The connector box in a robot's cast base is open at the rear, 480 mm wide at its foot, 472 mm at its top and 222 mm high, and needs a cover that carries its connections and seals against fertilizer dust on a 6 mm foam gasket, which spacers round the cover's screws hold at 4 mm. From the box's middle, with plus to the right as seen from outside, and the base's mounting face, which lies 6 mm under the box, ten M6 threads lie at ±72 and ±215 mm, 16 and 220 mm up, and at ±228 mm, 118 mm up; two connector housings (M5, 70 × 148 mm apart) sit at −150 and −45 mm, 108 mm up; a battery cover (M4, 156 × 64 mm apart) at 115 mm, 150 mm up; and an M16 air fitting at 110 mm, 55 mm up. Plugs are pushed home by hand with some 300 N, the cover must be earthed, and 300 a year are needed.

This is a flat plate with many openings, so it is laser-cut in one go from 6.35 mm S235.

The thickness serves the threads. Both connectors and the battery cover screw straight into the plate, and the M5 screws get 1.27 diameters. They need no nuts behind it, and the plate stays stiff when a plug is pushed home.

It measures 472 × 220 mm, about as large as the box's rim. Through ten 6.6 mm holes round the edge, screws draw the plate down on the spacers, so that the gasket is pressed evenly. The connectors get windows of 72 × 116 mm, which their flanges cover and whose ends stay 16 mm short of the screws' middles. The battery cover's window is 132 × 54 mm, and the air fitting's hole 16.4 mm.

An M6 thread, cut from the inner face, takes the earth wire. The edges are brushed and the plate is painted, so a toothed washer goes under the wire's lug and cuts through the paint to the steel.

The part in build123d (millimetres):

```python
"""Panel. Seen from outside, x runs right from the box's middle and y up from the base's mounting face; z = 0 is the inner face."""

from collections import namedtuple
from build123d import *

LEAD_IN = 0.8
CORD, GROOVE_WIDE, GROOVE_DEEP = 3, 3.97, 2.3  # for O-ring grooves, of which this panel has none
PITCH = {3: 0.5, 4: 0.7, 5: 0.8, 6: 1, 8: 1.25, 10: 1.5, 12: 1.75, 16: 2, 20: 2.5}
TAP_DRILL = {3: 2.5, 4: 3.3, 5: 4.2, 6: 5, 8: 6.8, 10: 8.5, 12: 10.2, 16: 14, 20: 17.5}
CLEAR = {3: 3.4, 4: 4.5, 5: 5.5, 6: 6.6, 8: 9, 10: 11, 12: 13.5, 16: 17.5, 20: 22}
PLASMA_BREAK = 2  # the chamfer round the faces that "broken" names; this panel names none
PANEL_THICK, PANEL_HALF, PANEL_Z = 6.35, 236, (8, 228)
PANEL_EARTH = (50, 50)
SOCKET_YS, SOCKET_Z, HATCH_Y, HATCH_Z, AIR_Y, AIR_Z = (-150, -45), 108, 115, 150, 110, 55  # the power socket, and the signal socket beside it
X, Y, Z = Vector(1, 0, 0), Vector(0, 1, 0), Vector(0, 0, 1)
SUBTRACT = Mode.SUBTRACT


def outline(nodes):
    """A face through corners (x, y), rounded corners (x, y, radius) and arcs ("via", x, y)."""
    points = [node[1:] if node[0] == "via" else node[:2] for node in nodes]
    if sum(a[0] * b[1] - a[1] * b[0] for a, b in zip(points, points[1:] + points[:1])) < 0:
        nodes = nodes[::-1]
    edges, count = [], len(nodes)
    for k, node in enumerate(nodes):
        after = nodes[(k + 1) % count]
        if node[0] == "via":
            edges.append(Edge.make_three_point_arc(nodes[k - 1][:2], node[1:], after[:2]))
        elif after[0] != "via":
            edges.append(Edge.make_line(node[:2], after[:2]))
    face = Face(Wire(edges))
    for x, y, radius in (node for node in nodes if len(node) == 3 and node[0] != "via"):
        face = face.fillet_2d(radius, [face.vertices().sort_by_distance((x, y, 0))[0]])
    return face


def round_face(d, at=(0, 0)):
    return Face(Wire.make_circle(d / 2, Plane((*at, 0))))


def facing(at, way):
    """The place at a point whose z runs along a direction."""
    return Plane(origin=at, z_dir=way, x_dir=X if abs(Vector(way).normalized().X) < 0.9 else Y).location


def spun(profile, at=(0, 0, 0), way=Z):
    """A profile of (radius, height) nodes, revolved."""
    return Solid.revolve(outline(profile).moved(Rot(90, 0, 0)), 360, Axis.Z).moved(facing(at, way))


def block(x0, y0, z0, x1, y1, z1):
    return Solid.make_box(abs(x1 - x0), abs(y1 - y0), abs(z1 - z0), Plane((min(x0, x1), min(y0, y1), min(z0, z1))))


def quarters(x, y, z=0, at=(0, 0)):
    return [Vector(at[0] + i * x, at[1] + j * y, z) for i, j in ((1, 1), (-1, 1), (-1, -1), (1, -1))]


Holes = namedtuple("Holes", "points into d deep kind sink fine cone", defaults=("plain", None, None, None))
Seat = namedtuple("Seat", "at up d deep cored fit", defaults=(0, False))
Flat = namedtuple("Flat", "at up long wide deep")
Groove = namedtuple("Groove", "at up bore")


def tapped(points, into, size, deep, through=False):
    return Holes([Vector(p) for p in points], into, size, deep, "tapped through" if through else "tapped")


def ring(bore, outer, z0, z1):
    return spun([(bore / 2, z0), (outer / 2, z0), (outer / 2, z1), (bore / 2, z1)])


def tap_drill(holes):
    return holes.d - holes.fine if holes.fine else TAP_DRILL[holes.d]


def pilot_depth(holes):
    return holes.deep + 3 * (holes.fine or PITCH[holes.d]) * (holes.kind == "tapped") if "tapped" in holes.kind else holes.deep


def cut(features):
    """Takes a table of seats, flats, grooves and holes out of the piece that is being built. Threads are plain."""
    tools = []
    for f in features.values():
        if isinstance(f, Seat):
            r, lead = f.d / 2, LEAD_IN * f.fit
            mouth = [(r, f.deep - lead), (r + lead, f.deep)] if lead else [(r, f.deep)]
            tools.append(spun([(0, 0), (r, 0), *mouth, (0, f.deep)], f.at, f.up))
        elif isinstance(f, Flat):
            tools.append(block(-f.long / 2, -f.wide / 2, 0, f.long / 2, f.wide / 2, f.deep).moved(facing(f.at, f.up)))
        elif isinstance(f, Groove):
            tools.append(ring(f.bore + CORD - GROOVE_WIDE, f.bore + CORD + GROOVE_WIDE, -GROOVE_DEEP, 0).moved(facing(f.at, f.up)))
        else:
            steps = [(f.sink[0] / 2, -2), (f.sink[0] / 2, f.sink[1]), (f.d / 2, f.sink[1])] if f.sink else [(f.cone / 2, 0), (f.d / 2, (f.cone - f.d) / 2)] if f.cone else [(f.d / 2, 0)]
            steps += [(f.d / 2, f.deep)] + [(tap_drill(f) / 2, z) for z in (f.deep, pilot_depth(f))] if f.kind == "tapped" else [(f.d / 2, f.deep)]
            tools += [spun([(0, steps[0][1]), *steps, (0, steps[-1][1])], p, f.into) for p in f.points]
    add(tools, mode=SUBTRACT)


PANEL_SCREWS = [(y, z) for y in (-215, -72, 72, 215) for z in (PANEL_Z[0] + 8, PANEL_Z[1] - 8)] + [(s * (PANEL_HALF - 8), sum(PANEL_Z) / 2) for s in (-1, 1)]
Plate = namedtuple("Plate", "nodes thick holes windows broken", defaults=({}, (), ()))  # broken: the ways that the faces look whose cut edges are chamfered


def window_face(window):
    """A window is (diameter, middle), or an outline."""
    return round_face(*window) if isinstance(window, tuple) else outline(window)


def corners(x0, y0, x1, y1, radius=0):
    return [(x, y, radius) if radius else (x, y) for x, y in ((x0, y0), (x1, y0), (x1, y1), (x0, y1))]


def bores(d, points):
    return [(d, tuple(p)[:2]) for p in points]


SOCKET_SCREWS = [p for y in SOCKET_YS for p in quarters(35, 74, 0, (y, SOCKET_Z))]
HATCH_SCREWS = quarters(78, 32)
HATCH_WINDOW = corners(-66, -27, 66, 27, 4)
PANEL = Plate(corners(-PANEL_HALF, PANEL_Z[0], PANEL_HALF, PANEL_Z[1], 6), PANEL_THICK,
              {"socket screws": tapped([p + Z * PANEL_THICK for p in SOCKET_SCREWS], -Z, 5, PANEL_THICK, True),
               "hatch screws": tapped([p + Vector(HATCH_Y, HATCH_Z, PANEL_THICK) for p in HATCH_SCREWS], -Z, 4, PANEL_THICK, True),
               "earth screw": tapped([(*PANEL_EARTH, 0)], Z, 6, PANEL_THICK, True)},
              [*[corners(y - 36, SOCKET_Z - 58, y + 36, SOCKET_Z + 58, 3) for y in SOCKET_YS], [(x + HATCH_Y, z + HATCH_Z, r) for x, z, r in HATCH_WINDOW], (16.4, (AIR_Y, AIR_Z)), *bores(CLEAR[6], PANEL_SCREWS)])
piece = PANEL

with BuildPart() as part:
    extrude(outline(piece.nodes), piece.thick, dir=Z)
    for window in piece.windows:
        extrude(window_face(window), piece.thick, dir=Z, mode=SUBTRACT)
    for up in piece.broken:
        chamfer(part.faces().sort_by(Axis((0, 0, 0), up))[-1].edges(), PLASMA_BREAK)
    if piece.holes:
        cut(piece.holes)

result = part.part
```
